Joins the camera plate of a stabiliser to its last arm; both slide for balancing and are locked by hand. Datum: underside of the camera plate, z = 0; x forward, y left.
- Camera plate: 38 mm dovetail, 60 degree flanks, 8 thick, slides along x. The camera may lie directly on it.
- Arm: 18 wide, 10 thick, runs along y with its middle at z = -9. A 3.4 mm groove in its rear side, closed at both ends, is there to limit travel.
- A sprung 4 mm catch pin at x = -20 rises 2.5 into the plate; a 2 mm stud moves it 2.8 down from behind.
- Below: a round cover plate over the arm, M3 at (±13.5, ±9.5); a circuit board, M3 at (±18.5, ±17)
- Load: 36 N of camera, up to 78 above the datum, in any attitude
- Outdoors; 20 a year

Two slides cross here, so I stack them: the dovetail on top and the arm's slot underneath, with a 4 mm web between. The block is 54 x 50 mm and 21 mm high. Its top ends at z = 7, 1 mm below the plate's, so a camera lying on the plate never touches it.

With the camera looking straight down, 36 N at 78 mm gives only 2.8 N m. Fit matters more than strength, and milled 6061 gives it: 0.05 mm of play on each side of both slides. The arm's slot is open below, so the arm is laid in and then covered.

Each slide has an M4 hole for a locking screw, one from the front and one from the left. The left one lies 5 mm below a camera that rests directly on the plate, so I give it a screw with a round knurled head of 9 mm, which turns 0.5 mm clear of the camera; a 13 mm wing screw would strike a wide camera by 1.5 mm. A screw from the rear reaches into the arm's groove, so the arm cannot leave. The catch's bore, 4.15 mm, stops 2 mm above the underside and holds the spring; a 2.5 mm slot in the back lets the stud travel its 2.8 mm.

The part in build123d (millimetres):

```python
"""Saddle. Here z = 0 lies 35 mm above the underside of the camera plate."""

import math
from build123d import *

def sin(degrees):
    return math.sin(math.radians(degrees))


def cos(degrees):
    return math.cos(math.radians(degrees))


def corners(x, y, about=(0, 0)):
    return [(about[0] + i * x, about[1] + k * y) for i in (-1, 1) for k in (-1, 1)]


def turned(places, about, angle):
    return [(about[0] + x * cos(angle) - y * sin(angle), about[1] + x * sin(angle) + y * cos(angle)) for x, y in places]


PITCH = {2: 0.4, 2.5: 0.45, 3: 0.5, 4: 0.7, 5: 0.8, 8: 1.25}
SUNK_HEAD = {3: 6.72, 4: 8.96}  # ISO 10642
CLAMP_SCREWS = corners(9.5, 13.5)
ARM_W = 18
ARM_T = 10
ARM_PLAY = 0.05
TILT_DROP = 44
SADDLE, SADDLE_R = (54, 50), 4
SADDLE_BOTTOM = -TILT_DROP - ARM_T / 2
SLIDE_BOTTOM = -35
SADDLE_TOP, PLATE_LEVER_Z, SADDLE_STOP_Y = -28, -32, 5.25  # the plate's locking screw has a round head of 9 at most, to turn under a wide camera
DOVETAIL_W, DOVETAIL_ANGLE, DOVETAIL_LAND, DOVETAIL_PLAY = 38, 60, 1, 0.05  # 38 mm camera dovetail
CATCH_X = -20
CATCH_D = 4
CATCH_FLOOR = -47
CATCH_PUSH = 2.8
CATCH_STUD = (2, 10)
CATCH_STUD_Z = -38.5
CATCH_SLOT_W = 2.5
SADDLE_SCREWS = corners(18.5, 17)
UP = (Align.CENTER, Align.CENTER, Align.MIN)
DOWN = (Align.CENTER, Align.CENTER, Align.MAX)


def holes(places, d, depth, face=Plane.XY):
    """Holes at places on a face whose z points out of the metal."""
    with Locations(*[face.location * Pos(x, y) for x, y in places]):
        Cylinder(d / 2, depth, align=DOWN, mode=Mode.SUBTRACT)


def blind_threads(places, d, depth, face=Plane.XY):
    holes(places, d, depth, face)
    holes(places, d - PITCH[d], depth + 3 * PITCH[d], face)


def countersinks(places, d, face=Plane.XY):
    with Locations(*[face.location * Pos(x, y) for x, y in places]):
        Cone(d / 2, SUNK_HEAD[d] / 2, (SUNK_HEAD[d] - d) / 2, align=DOWN, mode=Mode.SUBTRACT)


def top(z):
    return Plane.XY.offset(z)


def underside(z):
    return Plane((0, 0, z), x_dir=(1, 0, 0), z_dir=(0, 0, -1))


def flank(angle, r, z=0):
    """The face that looks outward at that angle about z, r from the axis; its y is up."""
    return Plane((r * cos(angle), r * sin(angle), z), x_dir=(-sin(angle), cos(angle), 0), z_dir=(cos(angle), sin(angle), 0))


CENTRE = [(0, 0)]
SLOT_DEPTH, CLAMP_THREAD = ARM_T + ARM_PLAY, 7


def dovetail_flank(z):
    return DOVETAIL_W / 2 - (z - SLIDE_BOTTOM - DOVETAIL_LAND) / math.tan(math.radians(DOVETAIL_ANGLE))


SADDLE_CLAMP_SCREWS = turned(CLAMP_SCREWS, (0, 0), 90)
SADDLE_BACK, SADDLE_STOP = flank(180, SADDLE[0] / 2), [(-SADDLE_STOP_Y, -TILT_DROP)]
CATCH_BORE, CATCH_SLOT_DEPTH = CATCH_D + 0.15, SADDLE[0] / 2 + CATCH_X - 1
CATCH_SLOT_Z, CATCH_SLOT_L = CATCH_STUD_Z - CATCH_PUSH / 2, CATCH_PUSH + CATCH_STUD[0]

half = [(dovetail_flank(z) + DOVETAIL_PLAY, z) for z in (SLIDE_BOTTOM, SADDLE_TOP)]
with BuildPart() as saddle:
    with BuildSketch(top(SADDLE_BOTTOM)):
        RectangleRounded(*SADDLE, SADDLE_R)
    extrude(amount=SADDLE_TOP - SADDLE_BOTTOM)
    with BuildSketch(Plane.YZ):
        Polygon(*half, *[(-y, z) for y, z in half[::-1]], align=None)
    extrude(amount=SADDLE[0], both=True, mode=Mode.SUBTRACT)
    with Locations((0, 0, SADDLE_BOTTOM)):
        Box(ARM_W + 2 * ARM_PLAY, 2 * SADDLE[1], SLOT_DEPTH, align=UP, mode=Mode.SUBTRACT)
    blind_threads(SADDLE_CLAMP_SCREWS + SADDLE_SCREWS, 3, CLAMP_THREAD, underside(SADDLE_BOTTOM))
    holes(CENTRE, 4, SADDLE[0] / 2 - 5, flank(0, SADDLE[0] / 2, -TILT_DROP))
    holes(CENTRE, 4, SADDLE[1] / 4, flank(90, SADDLE[1] / 2, PLATE_LEVER_Z))
    holes(SADDLE_STOP, 3, SADDLE[0] / 2 - 5, SADDLE_BACK)
    countersinks(SADDLE_STOP, 3, SADDLE_BACK)
    holes([(CATCH_X, 0)], CATCH_BORE, SLIDE_BOTTOM - CATCH_FLOOR, top(SLIDE_BOTTOM))
    with BuildSketch(SADDLE_BACK):
        with Locations((0, CATCH_SLOT_Z)):
            SlotOverall(CATCH_SLOT_L, CATCH_SLOT_W, rotation=90)
    extrude(amount=-CATCH_SLOT_DEPTH, mode=Mode.SUBTRACT)

result = saddle.part
```
